Please design the top beam of a two-column bench press. It holds the load cell down against the specimen's push.

Datum: centre of the beam's underside. Two 25 mm columns stand at x = ±85 mm. Each ends in a 17.95 mm spigot, 4 mm high, tapped M12 from the top. The load cell meets the underside at the centre with a 52 mm face and the same spigot, tapped M10.

A carrying handle stands on the beam with 10 mm legs at x = ±60 mm, their feet tapped M5. Its bar's underside is 32 mm above its feet, and fingers need at least 30 mm there.

Worst load is 57 kN upwards at the centre, 28.5 kN back at each column. The press is used in dusty rooms. We build 150 a year.

This is a beam on 170 mm with 57 kN in the middle: 2.4 kNm. A 16 mm plate, 90 mm wide, would reach about 790 MPa beside the centre hole. So I keep a 16 mm floor and leave two 12 mm ribs, 52 mm high overall. That gives about 180 MPa at the ribs' top edges, half the yield of S355.

Moment falls towards the columns, so the shoulders slope down to 28 mm at the ends. The channel between the ribs is 66 mm wide and open at both ends: the cutter runs straight through, and screws and washers drop in from above. Its root radius is 2 mm.

Three 18 mm sockets underneath are 4.5 mm deep, so the 4 mm spigots centre and the faces carry the load. The cell's M10 screw is countersunk flush, which keeps the full 32 mm for fingers. Milled from plate, drilled and painted.

The model, in CadQuery:

```python
"""Crosshead."""

import cadquery as cq

M5_CLEAR = 5.5
M10_CLEAR = 11
M12_CLEAR = 13.5
COLUMN_X = 85
SPIGOT_D = 18
SOCKET_DEPTH = 4.5
HEAD_W, HEAD_DEPTH, HEAD_H, HEAD_END_H, HEAD_FLAT = 205, 90, 52, 28, 78
HEAD_FLOOR, HEAD_RIB, HEAD_ROOT = 16, 12, 2  # the channel between the ribs
HEAD_SINK = 22.4  # for an ISO 10642 M10 head, which leaves 32 mm for fingers under the carrying handle
GRIP_X = 60

COLUMNS = [(-COLUMN_X, 0), (COLUMN_X, 0)]
GRIP_LEGS = [(-GRIP_X, 0), (GRIP_X, 0)]
HEAD_SOCKETS = COLUMNS + [(0, 0)]

channel = (
    cq.Workplane("XY")
    .box(2 * HEAD_W, HEAD_DEPTH - 2 * HEAD_RIB, HEAD_H, centered=(True, True, False))
    .edges("|X")
    .fillet(HEAD_ROOT)
    .translate((0, 0, HEAD_FLOOR))
)

piece = (
    cq.Workplane("XZ")
    .polyline(
        [
            (-HEAD_W / 2, 0),
            (HEAD_W / 2, 0),
            (HEAD_W / 2, HEAD_END_H),
            (HEAD_FLAT / 2, HEAD_H),
            (-HEAD_FLAT / 2, HEAD_H),
            (-HEAD_W / 2, HEAD_END_H),
        ]
    )
    .close()
    .extrude(HEAD_DEPTH / 2, both=True)
    .cut(channel)
)

sockets = cq.Workplane("XY").pushPoints(HEAD_SOCKETS).circle(SPIGOT_D / 2).extrude(SOCKET_DEPTH)
piece = piece.cut(sockets)

result = (
    piece.copyWorkplane(cq.Workplane("XY", origin=(0, 0, HEAD_FLOOR)))
    .pushPoints(COLUMNS)
    .hole(M12_CLEAR)
    .pushPoints(GRIP_LEGS)
    .hole(M5_CLEAR)
    .pushPoints([(0, 0)])
    .cskHole(M10_CLEAR, HEAD_SINK, 90)
)
```
